Holds a reflex camera that looks straight down from a moving gantry carriage. Datum: the top of the carriage's deck plate, its front edge, and the camera's tripod axis.

- The camera's base stands upright against the holder, in the plane of the deck's front edge. Its 1/4-20 socket is 21 above the deck, and its flat back faces up, 31 above the socket.
- The camera is taken off to collect pictures, and must return to the same aim.
- The deck has two M5 threads 23 behind its front edge, 15 to the left and 55 to the right of the tripod axis.
- Larger cameras should also fit, with 1/4-inch screws 80 to 130 above the deck, 48 either side of the axis.
- Worst load: 2 kg, 40 ahead of the holder's face.
- 250 of height is free above the deck. Humid air. Ten a year.

Ten a year and an upright face on a flat deck suggest one bent sheet. I laser-cut it from 4 mm 5052-H32 and bend it once, with a 5 mm inside radius: 130 wide, 150 high, with a 34 foot.

A tripod screw alone lets the camera turn. So two 4 mm pins are pressed in 84 apart, 54 above the deck; their undersides are at 52, where the camera's back comes. The tripod hole is a slot with 2 of travel, so the camera is pushed up against the pins and then screwed tight. The pin holes are finished to 3.98.

Above 50 the sheet is a fork with two prongs 34 wide, each with an upright slot from 80 to 130 for larger cameras.

A larger camera on one prong stresses the sheet most, beside the slot: 19.6 x 40 = 780 N mm on (34 - 6.6) x 4² / 6 = 73 mm³, or 11 MPa.

The part in CadQuery (millimetres):

```python
"""Camera holder. A fork: the reflex camera is pushed up against two pins and screwed to the web; the slots in the prongs take longer cameras.
Z = 0 is the deck's top and X = 0 the tripod axis; the deck's front edge lies at Y = -109, and the camera stands on its -Y side."""

import cadquery as cq

CLEAR = {3: 3.4, 4: 4.5, 5: 5.5, 6: 6.6, 8: 9}
DOWEL_D = 4
DOWEL_TIGHT = 3.98
DECK_FRONT = -109
HOLDER_WIDTH, HOLDER_HEIGHT, HOLDER_WEB, HOLDER_PRONG, HOLDER_FOOT, HOLDER_THICK, HOLDER_R = 130, 150, 50, 34, 34, 4, 5
HOLDER_X, HOLDER_HOLES = -20, [(k * 35, DECK_FRONT + 23) for k in (-1, 1)]
TRIPOD_HEIGHT = 21
REFLEX_BACK, PIN_X, TRIPOD_SLOT = 31, 42, 2  # two pins along the camera's back keep its aim
SIGNS = (-1, 1)

CAMERA_PINS = [(k * PIN_X, TRIPOD_HEIGHT + REFLEX_BACK + DOWEL_D / 2) for k in SIGNS]
FOOT_FIXINGS = [(x - HOLDER_X, y) for x, y in HOLDER_HOLES]
PRONG_SLOTS, PRONG_SLOT, FORK_R = [(k * (HOLDER_WIDTH - HOLDER_PRONG) / 2, HOLDER_HEIGHT - 45) for k in SIGNS], 50, 6
HOLDER_BACK = DECK_FRONT + HOLDER_THICK

# the folded sheet
part = (
    cq.Workplane("YZ")
    .polyline([
        (DECK_FRONT, HOLDER_HEIGHT),
        (DECK_FRONT, 0),
        (DECK_FRONT + HOLDER_FOOT, 0),
        (DECK_FRONT + HOLDER_FOOT, HOLDER_THICK),
        (HOLDER_BACK, HOLDER_THICK),
        (HOLDER_BACK, HOLDER_HEIGHT),
    ])
    .close()
    .extrude(HOLDER_WIDTH / 2, both=True)
    .edges(cq.selectors.NearestToPointSelector((0, HOLDER_BACK, HOLDER_THICK)))
    .fillet(HOLDER_R)
    .edges(cq.selectors.NearestToPointSelector((0, DECK_FRONT, 0)))
    .fillet(HOLDER_R + HOLDER_THICK)
)

# the fork, its slots and the camera's pins
part = (
    part.copyWorkplane(cq.Workplane("XZ", origin=(0, DECK_FRONT, 0)))
    .moveTo(0, HOLDER_WEB + HOLDER_HEIGHT / 2)
    .rect(HOLDER_WIDTH - 2 * HOLDER_PRONG, HOLDER_HEIGHT)
    .cutBlind(-HOLDER_THICK)
    .edges("|Y")
    .filter(lambda e: e.Center().z > HOLDER_WEB - 1)
    .fillet(FORK_R)
    .pushPoints(PRONG_SLOTS)
    .slot2D(PRONG_SLOT + CLEAR[6], CLEAR[6], 90)
    .cutBlind(-HOLDER_THICK)
    .pushPoints([(0, TRIPOD_HEIGHT)])
    .slot2D(TRIPOD_SLOT + CLEAR[6], CLEAR[6], 90)
    .cutBlind(-HOLDER_THICK)
    .pushPoints(CAMERA_PINS)
    .circle(DOWEL_TIGHT / 2)
    .cutBlind(-HOLDER_THICK)
)

# the foot's fixings
result = (
    part.copyWorkplane(cq.Workplane("XY"))
    .pushPoints(FOOT_FIXINGS)
    .circle(CLEAR[5] / 2)
    .cutBlind(HOLDER_THICK)
)
```
